Each axle of a small model car needs a bearing in a deck of twin-wall plastic board.

- The board is 112 mm wide and 4 mm thick. Its flutes run along the car and are 3.36 mm high inside; the axle crosses them at mid-thickness. Holes may be drilled through the webs from both edges. Between them, a slot 44 mm long is open to the underside, for epoxy.
- The axle is 2 mm in diameter. Its knurled ends measure 2.05 mm and must pass through during assembly.
- The parts carried on the axle have inner faces 57 mm either side of the bearing's middle. They run against the bearing, with 0.6 mm of side play in all.
- Speed is about 2,000 rpm, for seconds at a time. A hand may put 25 N on each wheel.
- Both ends must stay in line without adjustment.
- 20,000 a year, at low cost.

Two short bushes would each depend on a few thin webs for their direction. A single tube right across the board lines up both ends by itself, so I saw it from drawn brass tube, a stock size that runs well on steel.

The outside is 3 mm, which passes between skins 3.36 mm apart. The bore is 2.1 mm: the 2.05 mm knurls slip through, and the 2 mm axle runs with 0.1 mm of clearance.

The length follows from the side play: 114 less 0.6 is 113.4 mm. The tube then stands 0.7 mm out of each edge of the board, so the hubs rub on brass and never on the plastic edge. Epoxy in the slot underneath keeps it from sliding, far from its mouths.

A countersink of 0.15 mm at each mouth takes off the saw's burr and leads the axle in.

The model, in build123d:

```python
"""Sleeve."""

from build123d import *

CHASSIS_W = 112
LEAD_IN = 0.3
SLEEVE_D, SLEEVE_BORE = 3, 2.1  # stock brass tube, one length an axle, with a drop of light oil
SLEEVE_OUT = 0.7  # beyond each edge of the chassis; its ends take the side thrust
SLEEVE_L = CHASSIS_W + 2 * SLEEVE_OUT

with BuildPart() as sleeve:
    Cylinder(SLEEVE_D / 2, SLEEVE_L)
    Cylinder(SLEEVE_BORE / 2, SLEEVE_L, mode=Mode.SUBTRACT)
    chamfer(sleeve.edges().filter_by(GeomType.CIRCLE).group_by(SortBy.RADIUS)[0], LEAD_IN / 2)

result = sleeve.part
```
